Two parallel members run the length of an animatronic dinosaur's trunk and carry its neck and tail bearings. Design one that serves on either side.

Distances run backward from the neck's axis. The top face is 1,100 mm above the ground, the underside 1,060. 40 mm square cross-tubes butt against the inner face at 430, 600, 720, 960 and 1,500. Leg outriggers are welded underneath at 130 and 1,100.

On top sits a neck bearing pad, 148 mm long and centred on 0; its M10 screws, at ±52.5, come 3 mm through it. A blind rivet nut with a 5.9 mm body goes in at 875. The tail's bearing plate covers 1,547 to 1,653.

With a person on the tail, each member takes 2.8 kN lengthwise and up to 0.3 kN·m of bending. It lives in damp air under a foam skin. Yearly need: 48.

The faces that the neighbours weld to set a height of 40 mm. Square tube of 40 × 40 × 2 in S235 meets them and gives flat sides for every joint. Bending takes 0.3 kN·m / 3.47 cm³ = 87 MPa and the lengthwise force about 10 more, well under the yield of 235.

The tube is sawn square at 1,735 mm. It runs 6 mm past the neck's bearing pad and 2 mm past the tail plate, so both can be welded along their whole length.

Three holes go through the top wall only. Two of 13 mm, at 27.5 and 132.5 mm from the front end, give room to the tips of the M10 screws. One of 6 mm, at 955 mm, seats the rivet nut. All lie on the tube's middle line, so the same piece fits left and right. It is painted, with the holes masked.

The model, in build123d:

```python
"""Keel. Its origin is the middle of the front end, 80 mm ahead of the neck's axis; z runs backward along the tube and x points up. The y values below count backward from a point 660 mm behind the neck's axis."""

import math
from collections import namedtuple
from build123d import *

NECK_AXIS = Vector(0, -660, 1146.5)  # neck lift, across the trunk
X = Vector(1, 0, 0)
Z = Vector(0, 0, 1)
SIDES = (1, -1)  # rear, front


def at(origin, z=Z, x=None):
    """A place: where a piece's origin lies, and the ways in which its z and x point."""
    return Plane(origin=origin, z_dir=z, x_dir=x).location


Square = namedtuple("Square", "size wall length start end deep", defaults=(0, 0, 0))  # tube, or bar if it has no wall; start and end are mitres; deep: its size along x, if it is oblong


def square_stock(spec):
    deep = spec.deep or spec.size
    with BuildPart() as stock:
        with BuildSketch(Plane.XY.offset(-2 * spec.size)):
            if spec.wall:
                RectangleRounded(deep, spec.size, 2 * spec.wall)
                RectangleRounded(deep - 2 * spec.wall, spec.size - 2 * spec.wall, spec.wall, mode=Mode.SUBTRACT)
            else:
                Rectangle(deep, spec.size)
        extrude(amount=spec.length + 4 * spec.size)
        for z, mitre, keep in ((0, spec.start, Keep.TOP), (spec.length, spec.end, Keep.BOTTOM)):
            split(bisect_by=Plane((0, 0, z), z_dir=(-math.tan(math.radians(mitre)), 0, 1)), keep=keep)
    return stock.part


TRUSS, TRUSS_WALL = 40, 2
KEEL_FRONT = -740
KEEL_REAR = 995
JUNCTION_Y, RIVET_NUT_HOLE = 215, 6
KEEL = Square(TRUSS, TRUSS_WALL, KEEL_REAR - KEEL_FRONT)


def keel_holes():
    """In a keel's top: room for the tips of the neck bearing's screws, and the seat of the blind rivet nut. Each is (y, diameter)."""
    return [*((NECK_AXIS.Y + way * PILLOW_BOLTS / 2, 13) for way in SIDES), (JUNCTION_Y, RIVET_NUT_HOLE)]


PILLOW_BOLTS = 105

with BuildPart() as keel:
    add(square_stock(KEEL))
    for y, d in keel_holes():
        with Locations(at((TRUSS / 2, 0, y - KEEL_FRONT), X)):
            Cylinder(d / 2, 3 * TRUSS_WALL, mode=Mode.SUBTRACT)

result = keel.part
```
